- Stiffens the bend in a hanger arm from which a child's trunk sling hangs.
- The arm is 25.4 × 2 mm steel tube with one right-angle bend of 55 mm centre-line radius. Datum: the point where the two centre lines would cross.
- The sling pulls down on the level leg, 202 mm from the datum, with 500 N at worst.
- It lies inside the bend, in the plane of both legs, and is welded to them.
- In view at the child's head height, so no sharp or bulky shapes.
- 300 a year.

Without help the bend would carry 500 × 0.202 = 101 N m, which is 127 MPa in this tube. A brace that lands 100 mm out on both legs takes load off the bend, where bending has thinned the wall. The straight upright below it still carries the full moment.

A full triangle would add plate that does little, so I cut only its diagonal: a strut 12.7 mm wide from 4.76 mm S355. It lies 73 mm from the datum, but the bend cuts that corner and passes only 51 mm from the strut's middle line. To relieve the bend there, the strut takes about 101 / 0.051 = 2.0 kN, or 33 MPa.

Each end is cut parallel to its leg, 12.7 mm from the centre line, so it sits on the tube's skin with 18 mm to weld. Those ends run from 82 to 100 mm out, past the bend's end at 55, and so land on straight tube.

Left square, the strut's four long edges would be too sharp beside a child's head, so they are rounded to 1 mm before the gusset is welded in.

The model, in build123d:

```python
"""Gusset. X and Y run from the datum along the two legs, whose centre lines lie at half the plate's thickness, Z = 2.38."""

from build123d import *

PLATE_5 = 4.76
HANGER_D = 25.4
GUSSET_LEG = 100
GUSSET_EDGE = 1  # radius of the long edges, which are beside a child's head


def outline(corners):
    """A face through corners (x, y) or, rounded, (x, y, radius)."""
    turn = sum(a[0] * b[1] - a[1] * b[0] for a, b in zip(corners, corners[1:] + corners[:1]))
    face = Face(Wire.make_polygon([c[:2] for c in (corners if turn > 0 else corners[::-1])]))
    for x, y, r in (c for c in corners if len(c) == 3):
        face = face.fillet_2d(r, [face.vertices().sort_by_distance((x, y, 0))[0]])
    return face


skin, width = HANGER_D / 2, 18
with BuildPart() as gusset:
    extrude(outline([(skin, GUSSET_LEG), (skin, GUSSET_LEG - width), (GUSSET_LEG - width, skin), (GUSSET_LEG, skin)]), PLATE_5)
    fillet([e for e in gusset.edges() if e.length > GUSSET_LEG / 2], GUSSET_EDGE)

result = gusset.part
```
